The front and rear edges of a mower's 570 mm wide cutting deck each need a curtain that lets grass in but catches thrown stones, 1,000 a year. With the row of twelve M5 screws at 48 mm pitch as datum, a 20 mm clamp strip lies centred on the row, the deck's lip ends 16 mm below it, a steel baffle behind the middle 344 mm reaches 65 mm down, the blades turn 62 mm down, and at the lowest cut the ground is about 82 mm down. The blades sweep a circle of 273 mm radius whose centre lies, at the front, 293 mm behind the curtain, and no part of the curtain may fold into them; it works in sun, water and petrol-engine heat.

It has to bend for grass and spring back, so it is 4 mm EPDM sheet, which stands sun and water. A steel-rule die cuts the outline, holes and slits in one stroke and costs little.

The flap hangs 81 mm below the screws: past the blades, and just off the ground at the lowest cut. Its top edge stands 10 mm above them, level with the clamp strip.

Four slits, 64 mm deep, make five fingers of about 110 mm, so a tussock lifts one finger and not the whole curtain. The slits stop about 1 mm below the deck's lip. The three inner fingers lie outside the baffle. The outer two start 173 mm from the middle, where the blades pass 82 mm behind; only 65 mm hangs below the lip, so they can't reach. The 6 mm holes give the M5 screws some play.

CAD program (build123d, mm):

```python
"""Flap. A rubber curtain, slit from below; origin in the middle of its row of screws."""

from build123d import *

DECK_HALF = 285
FLAP_T = 4
FLAP_TOP = 212
FLAP_BOTTOM = 121
FLAPS = 5
FLAP_BOLT_Z = 202
FLAP_BOLTS = 12
FLAP_PITCH = 48
FLAP_SLIT = 64
FLAP_HOLES = [(k - (FLAP_BOLTS - 1) / 2) * FLAP_PITCH for k in range(FLAP_BOLTS)]

with BuildPart() as flap:
    with BuildSketch():
        with Locations((0, FLAP_TOP - FLAP_BOLT_Z)):
            Rectangle(2 * DECK_HALF, FLAP_TOP - FLAP_BOTTOM, align=(Align.CENTER, Align.MAX))
        with Locations((0, FLAP_BOTTOM - FLAP_BOLT_Z)):
            with GridLocations(2 * DECK_HALF / FLAPS, 0, FLAPS - 1, 1):
                SlotOverall(2 * FLAP_SLIT, FLAP_T, rotation=90, mode=Mode.SUBTRACT)
        with Locations(*[(y, 0) for y in FLAP_HOLES]):
            Circle(3, mode=Mode.SUBTRACT)
    extrude(amount=FLAP_T)

result = flap.part
```
